In the end of each gripper jaw lies an M2.5 cap screw that sets a switching point. Its head is 4.5 across and 2.5 high, with a 2 mm hexagon socket, and rests on a shoulder 5.1 mm below the jaw's end face. Once set, it must stay put through millions of jolts, so we need something that clamps that head.

The hole above the head is threaded M6 x 0.75 for 3.8 mm from the end face. The fitter must be able to turn the setting screw with its own key while your part is in place but slackened. When tightened, at 0.8 N m, nothing may stand out of the jaw. Indoor air, occasional dust. Each gripper takes two, 6,000 a year in all.

With the head 2.5 high on a shoulder 5.1 deep, 2.6 mm is left. A threaded ring 2.5 long fits there and finishes 0.1 below the end face.

The ring is hollow so that the setting key can pass. A 2 mm hexagon key measures 2.3 across its corners, and a 3 mm hexagon hole lets it through and turn freely. The same hexagon takes the fitter's 3 mm key for tightening, so one hole does both jobs. What remains of the ring's face bears on the rim of the 4.5 mm head. At 0.8 N m it presses with roughly 0.8 / (0.2 x 0.006) = 670 N.

Stainless 303 cuts freely and needs no plating on a fine thread. The screw is threaded, drilled and parted off the bar, and the hexagon is broached right through, which leaves no blind end for chips. Both ends are chamfered 0.3 to start the thread.

The part in build123d (millimetres):

```python
"""Cam lock screw."""

from collections import namedtuple
from math import sqrt
from build123d import *

Tapped = namedtuple("Tapped", "d pitch drill thread depth")  # size, pitch, tap drill, depth tapped, depth drilled
LEAD = 0.3  # chamfer at both ends of the thread
JAW_OUT_X = 47.5
CAM_SCREW_X = 42.4
LOCK_TAP, LOCK_H, LOCK_KEY = Tapped(6, 0.75, 5.2, 3.8, JAW_OUT_X - CAM_SCREW_X), 2.5, 3

with BuildPart() as screw:
    with BuildSketch():
        Circle(LOCK_TAP.d / 2)
        RegularPolygon(LOCK_KEY / sqrt(3), 6, mode=Mode.SUBTRACT)
    extrude(amount=-LOCK_H)
    chamfer(screw.edges().filter_by(GeomType.CIRCLE), LEAD)

result = screw.part
```
